This part ties a wheel gearbox to a robot's bracket and holds the output shaft's front bearing and seal. Positions run from the bracket's face, positive into the gearbox.

- Bracket: 80 mm register, 3 mm deep; four M6 bolts on a 100 mm circle, at 45° to the sides.
- Ball bearing 25 x 52 x 15, front face at 7 mm, held both ways along the axis.
- Lip seal 24 x 47 x 7, front face at −3 mm.
- Steel gear body, 85.5 mm outside, from 28 mm on. It has a socket 82 mm wide and 2 mm deep, eight M5 threads on a 75 mm circle from 22.5°, and a 4.2 mm dowel hole on that circle at 0°.
- A 61 mm planet cage turns from 29 mm on.
- Loads: 1,450 N radial at the bearing; 112 Nm peak between gear body and bracket.
- Stay within 50 mm of the axis to each side.
- Indoors, dust and splashes. 2,000 a year.

Nearly everything here is round and concentric, so it is turned from 6061-T6 bar; the flange is then milled to 86 mm square and drilled, and the part anodised. Around the bearing the wall is almost 17 mm thick, which die casting would fill with pores.

The flange is 10 mm thick. The bearing seat is bored 0.02 mm under 52 for a press fit. A shoulder with a 44 mm bore stops the bearing in front, and a circlip groove at 22 mm holds it behind.

Eight M5 screws pass from the front into the gear body. Their heads sink to 7 mm, below the bracket's face. On the 75 mm circle the 9 mm counterbores break through the pilot's edge and leave it notched, but it still centres between them.

A 2 mm spigot centres the gear body and bears on its end face. A 0.15 mm seam outside it takes sealant. The spigot's 63 mm bore clears the turning cage by 1 mm all round.

CAD program (CadQuery, mm):

```python
"""Output housing."""

import math
import cadquery as cq

SLIP = 0.03  # spigots, off the shaft
PRESS = 0.02
LEAD = 0.5  # lead-in chamfer
MOUTH = 0.3
REAM_STOCK, REAM_ROOM = 0.2, 0.6
EDGE = 0.2  # broken edge
M5_CLEAR = 5.5
M5_SEAT = 9
FLANGE_SIDE, FLANGE_CORNER_D, FLANGE_T = 86, 116, 10
FLANGE_PCD, FLANGE_HOLE_D = 100, 6.5  # 90-series gearbox flange: pilot 80 h7, four holes on 100
PILOT_D, PILOT_L = 80, 3
BODY_D, NECK_R = 85.5, 1.5
OUT_HOUSING_L = 28
SPIGOT_D, SPIGOT_L, SEAM = 82, 2, 0.15  # the spigots' ends bear, and sealant fills the seams outside them
RING_PCD, RING_START, FRONT_SCREWS, FRONT_SEAT_Z = 75, 22.5, 8, 7  # the seats notch the pilot
DOWEL_D = 4
DOWEL_DEPTH = 5
OUT_BEARING = (25, 52, 15)
OUT_SEAL = (24, 47, 7)
OUT_BORE_CLIP = (52, 55, 2, 2.15, 4.7)
FRONT_BEARING_X = 7
OUT_STOP_D = 44
CAGE_ROOM_D = 63
SHOULDER_X = FRONT_BEARING_X + OUT_BEARING[2]


def turned(points, origin=(0, 0, 0)):
    """A solid of revolution about z, from (diameter, z) points."""
    return (
        cq.Workplane("XZ", origin=origin)
        .polyline([(d / 2, z) for d, z in points])
        .close()
        .revolve(360, (0, 0, 0), (0, 1, 0))
    )


def band(inner, outer, z0, z1):
    """The half section of a plain ring."""
    return [(inner, z0), (outer, z0), (outer, z1), (inner, z1)]


def clip_groove(clip, z):
    """A circlip's groove in a bore."""
    return band(clip[0] - 1, clip[1], z, z + clip[3])


def rims(*places):
    """Picks the circular edges at the given (diameter, z) places."""
    return lambda e: e.geomType() == "CIRCLE" and any(
        abs(2 * e.radius() - d) < 1e-3 and abs(e.Center().z - z) < 1e-3 for d, z in places
    )


def drill_point(d):
    """The height of a 140 degree point."""
    return d / 2 * math.tan(math.radians(20))


end = OUT_HOUSING_L + SPIGOT_L
pilot_d, spigot_d, bearing_d = PILOT_D - PRESS, SPIGOT_D - SLIP, OUT_BEARING[1] - PRESS

OUT_HOUSING = [
    (OUT_SEAL[1], -PILOT_L), (pilot_d, -PILOT_L), (pilot_d, 0), (FLANGE_CORNER_D, 0),
    (FLANGE_CORNER_D, FLANGE_T), (BODY_D, FLANGE_T), (BODY_D, OUT_HOUSING_L - SEAM), (spigot_d, OUT_HOUSING_L - SEAM),
    (spigot_d, end), (CAGE_ROOM_D, end), (CAGE_ROOM_D, OUT_HOUSING_L),
    (bearing_d, OUT_HOUSING_L), (bearing_d, FRONT_BEARING_X), (OUT_STOP_D, FRONT_BEARING_X),
    (OUT_STOP_D, OUT_SEAL[2] - PILOT_L), (OUT_SEAL[1], OUT_SEAL[2] - PILOT_L)]

housing = (
    turned(OUT_HOUSING)
    .edges().filter(rims((BODY_D, FLANGE_T)))
    .fillet(NECK_R)
    .edges().filter(rims((OUT_SEAL[1], -PILOT_L), (pilot_d, -PILOT_L), (spigot_d, end), (bearing_d, OUT_HOUSING_L)))
    .chamfer(LEAD)
    .edges().filter(rims((FLANGE_CORNER_D, 0), (FLANGE_CORNER_D, FLANGE_T), (BODY_D, OUT_HOUSING_L - SEAM), (CAGE_ROOM_D, end)))
    .chamfer(EDGE)
    .cut(turned(clip_groove(OUT_BORE_CLIP, SHOULDER_X)))
)

# the flange's four flats
housing = housing.intersect(
    cq.Workplane("XY").rect(FLANGE_SIDE, FLANGE_SIDE).extrude(2 * OUT_HOUSING_L, both=True)
)

# flange holes, then the front screws with their seats
housing = (
    housing.copyWorkplane(cq.Workplane("XY", origin=(0, 0, FLANGE_T)))
    .polarArray(FLANGE_PCD / 2, 45, 360, 4)
    .cskHole(FLANGE_HOLE_D, FLANGE_HOLE_D + 2 * MOUTH, 90)
)
housing = (
    housing.copyWorkplane(cq.Workplane(cq.Plane((0, 0, -PILOT_L), (1, 0, 0), (0, 0, -1))))
    .polarArray(RING_PCD / 2, RING_START, 360, FRONT_SCREWS)
    .cboreHole(M5_CLEAR, M5_SEAT, PILOT_L + FRONT_SEAT_Z)
)

# the dowel hole: reamed to depth, in a hole that is drilled a little smaller and deeper
drill_d, drill_depth = DOWEL_D - REAM_STOCK, DOWEL_DEPTH + REAM_ROOM
dowel_hole = turned(
    [
        (0, -drill_depth - drill_point(drill_d)),
        (drill_d, -drill_depth),
        (drill_d, -DOWEL_DEPTH),
        (DOWEL_D, -DOWEL_DEPTH),
        (DOWEL_D, -MOUTH),
        (DOWEL_D + 2 * MOUTH, 0),
        (0, 0),
    ],
    origin=(RING_PCD / 2, 0, end),
)

result = housing.cut(dowel_hole)
```
